A pack of these sheets, 68 mm long, is both the magnetic core and the outer body of a servomotor on a 90 mm square frame. With the origin on the axis, an eight-pole rotor 53 mm across turns inside at up to 5000 rpm. Twelve teeth each take 30 turns of 0.8 mm wire, laid by a 2 mm needle over 0.25 mm slot insulation. Four M5 bolts pass at (39, 23) and its quarter turns, and two 3 mm spring pins, 40 mm long, are driven in at (41.2, ±11), one from each end. The robot's M6 screws, with 10 mm heads, stand outside the body at (±35.4, ±35.4). At 136 a motor, 2.72 million sheets are needed a year.

The field alternates at 333 Hz at top speed, so the core is laminated from 0.5 mm electrical steel. Only a progressive die suits millions of sheets.

A bore of 54 mm leaves an air gap of 0.5 mm. The teeth are 6.6 mm wide with parallel sides, so their flux density stays even along their length. The slot mouths are 3 mm wide, which passes the needle, and the shoes beside them are 1.0 to 1.4 mm thick.

The outline is a cross, 89 mm over the flats with arms 57 mm wide, which leaves 1.9 mm beside each screw head. At the notches the yoke is still 5.9 mm wide, where half a tooth's flux needs 3.3 mm.

The bolt holes are 5.5 mm, with 2.75 mm of metal to both edges of the arm. The pin holes are punched at 3 mm, so that the spring pins grip every sheet, clock the pack and earth it.

CAD program (FreeCAD, mm):

```python
"""Stator sheet."""

import math
import FreeCAD as App
import Part
from FreeCAD import Vector

CORNER_R = 3.5
BOLT_X, BOLT_Y = 39, 23  # one bolt in each arm of the cross
PIN_X, PIN_Y = 41.2, 11  # a pin clocks each joint
STACK_PIN_D = 3
CLEAR = {2.5: 2.7, 3: 3.4, 4: 4.5, 5: 5.5}
TIE_BOLT = 5
STACK_HALF, STACK_ARM, STACK_NOTCH_R = 44.5, 28.5, 2.5
SHEET_T = 0.5
SLOTS, BORE_D = 12, 54
TOOTH_W, SHOE_BACK, SLOT_FLOOR = 6.6, 27.8, 36.1  # the shoe along a tooth's middle, the floor along a slot's
SLOT_MOUTH, SLOT_R = 3, 0.6


def polar(radius, angle):
    return radius * math.cos(math.radians(angle)), radius * math.sin(math.radians(angle))


def swung(points, angle):
    """Corners turned about the axis; a third number, the corner's radius, is kept."""
    c, s = polar(1, angle)
    return [(x * c - y * s, x * s + y * c, *rest) for x, y, *rest in points]


def around(points, count):
    return [corner for k in range(count) for corner in swung(points, 360 * k / count)]


def mirrored(points):
    """The corners on the +Y side, and back through their mirror images."""
    return [*points, *[(x, -y, *rest) for x, y, *rest in reversed(points) if abs(y) > 1e-9]]


def figure(points):
    """A closed face through (x, y) corners; a third number rounds that corner."""
    spots = [Vector(p[0], p[1], 0) for p in points]
    corners = []  # where each corner starts and ends, and its arc
    for i, point in enumerate(points):
        spot = spots[i]
        if len(point) < 3:
            corners.append((spot, spot, None))
            continue
        radius = point[2]
        back = (spots[i - 1] - spot).normalize()
        ahead = (spots[(i + 1) % len(spots)] - spot).normalize()
        half = back.getAngle(ahead) / 2
        reach = radius / math.tan(half)
        start, end = spot + back * reach, spot + ahead * reach
        middle = spot + (back + ahead).normalize() * (radius / math.sin(half) - radius)
        corners.append((start, end, Part.Arc(start, middle, end).toShape()))

    edges = []
    for i, (start, end, arc) in enumerate(corners):
        if arc:
            edges.append(arc)
        edges.append(Part.LineSegment(end, corners[(i + 1) % len(corners)][0]).toShape())
    return Part.Face(Part.Wire(edges))


def discs(places, diameter):
    return [Part.makeCylinder(diameter / 2, SHEET_T, Vector(x, y, 0)) for x, y in places]


def cross(half, arm, notch):
    """The body's outline: a square whose corners are notched for the mounting screws."""
    return around([(half, arm, CORNER_R), (arm, arm, notch), (arm, half, CORNER_R)], 4)


TIE_PLACES = around([(BOLT_X, BOLT_Y)], 4)
FRONT_PIN, REAR_PIN = (PIN_X, -PIN_Y), (PIN_X, PIN_Y)  # the stack's two pins
HALF_PITCH = 180 / SLOTS
STACK_OUTLINE = cross(STACK_HALF, STACK_ARM, STACK_NOTCH_R)


def slot_outline():
    """The slot that lies on +X, between two teeth with parallel sides."""
    side, mouth = TOOTH_W / 2, SLOT_MOUTH / 2
    c, s = polar(1, HALF_PITCH)
    flank = swung([(SHOE_BACK, -side, SLOT_R), ((SLOT_FLOOR - side * s) / c, -side, SLOT_R)], HALF_PITCH)
    return mirrored([(BORE_D / 2 - 1, mouth), ((SHOE_BACK - mouth * s) / c, mouth), *flank])


sheet = figure(STACK_OUTLINE).extrude(Vector(0, 0, SHEET_T))
sheet = sheet.cut(Part.makeCylinder(BORE_D / 2, SHEET_T))
slot = figure(slot_outline()).extrude(Vector(0, 0, SHEET_T))
slots = [slot.rotated(Vector(0, 0, 0), Vector(0, 0, 1), 360 * k / SLOTS) for k in range(SLOTS)]
sheet = sheet.cut(slots)
sheet = sheet.cut(discs(TIE_PLACES, CLEAR[TIE_BOLT]) + discs([FRONT_PIN, REAR_PIN], STACK_PIN_D))

result = sheet.removeSplitter()
Part.show(result)
```
